We need a pale marking for each front corner of a black patrol robot, so people see its width at dusk. Two per robot, 600 a year, one left and one right.

It lies on the flat front plate. Measure x outward from the robot's middle and z from the ground. The nose cover reaches x = 46. A bumper bracket ends at z = 131, and the deck's underside is at 337. The hull's flank stands at x = 90 up to z = 160, then leans out to 123 at z = 228. Further out, the black bumper's ends reach x = 241 and the wheels' outer faces x = 257. Over 500 mm up, the tips of the two spray nozzles reach as far as x = 298, depending on how the barrels are tilted.

The plate has M4 threads at (78, 318), (67, 171), (85, 171) and (67, 226). A steel guard with a foot 40 wide, from z = 163 to 186, is screwed over your part through the two points at z = 171. It sees rain, washing and knocks from branches.

A separate pale plate keeps the marking off the black front plate, which then needs no masking, and a scratched one can be changed. It is 2 mm 5052, laser-cut flat and powder-coated. Two millimetres make a firm seat under the guard's foot.

Because it is flat, the same blank turned over serves the other side, so all 600 a year are one part.

It runs from x = 58 to 99 and z = 138 to 335. That leaves 12 mm to the nose, 7 mm to the bumper bracket and 2 mm to the deck. The lower outer corner is cut off on a slope, from (99, 181) to (74, 138), so the strip narrows roughly as the hull does, and its rounded corner stays 1 mm inside the flank. If the slope ended at z = 176, where the flank is only at x = 97.8, the corner would stand 1 mm out past it. Corners have a 3 mm radius, which holds powder better than a sharp point. Four 4.5 mm holes match the threads.

The strips alone do not show the robot's width. Their outer edges are 198 mm apart, while the robot is 514 mm wide over its wheels, 158 mm more on each side. The front plate has no room that far out, so the bumper's designer is asked for a band of white reflective tape, 50 mm wide, round each end of the bumper. That marks the robot out to x = 238, 19 mm short of the wheels' outer faces. The spray nozzles stand out up to 41 mm past the wheels, so the spray barrels' designer is asked for a band of plain white vinyl tape, 50 mm long, on each black lance, right behind its nozzle. It goes on after the barrel's muzzle cap, whose bore is only 0.2 mm wider than the lance. With the nozzle furthest out, that band ends at x = 288, 10 mm short of the tip.

The part in FreeCAD (millimetres):

```python
"""Corner strip, drawn flat: x runs outward from the robot's middle, y is the height over the ground, and z = 0 is halfway through the sheet."""

import FreeCAD as App
import Part
from FreeCAD import Vector

THIN = 2
CLEAR = {3: 3.4, 4: 4.5, 5: 5.5, 6: 6.6}  # clearance holes
STRIP = [(58, 138), (74, 138), (99, 181), (99, 335), (58, 335)]  # its slope stays inside the hull's flank
STRIP_HOLES = [(78, 318), (67, 171), (85, 171), (67, 226)]


def drill(shape, places, d, depth=8, above=5):
    holes = [Part.makeCylinder(d / 2, depth + above, Vector(x, y, -depth)) for x, y in places]
    return shape.cut(holes)


def plate(points, thickness, radius):
    corners = [Vector(x, y, -thickness / 2) for x, y in points]
    face = Part.Face(Part.makePolygon(corners + corners[:1]))
    solid = face.extrude(Vector(0, 0, thickness))
    upright = [e for e in solid.Edges if e.BoundBox.ZLength > thickness / 2]
    return solid.makeFillet(radius, upright)


strip = plate(STRIP, THIN, radius=3)
strip = drill(strip, STRIP_HOLES, CLEAR[4])

result = strip
Part.show(result)
```
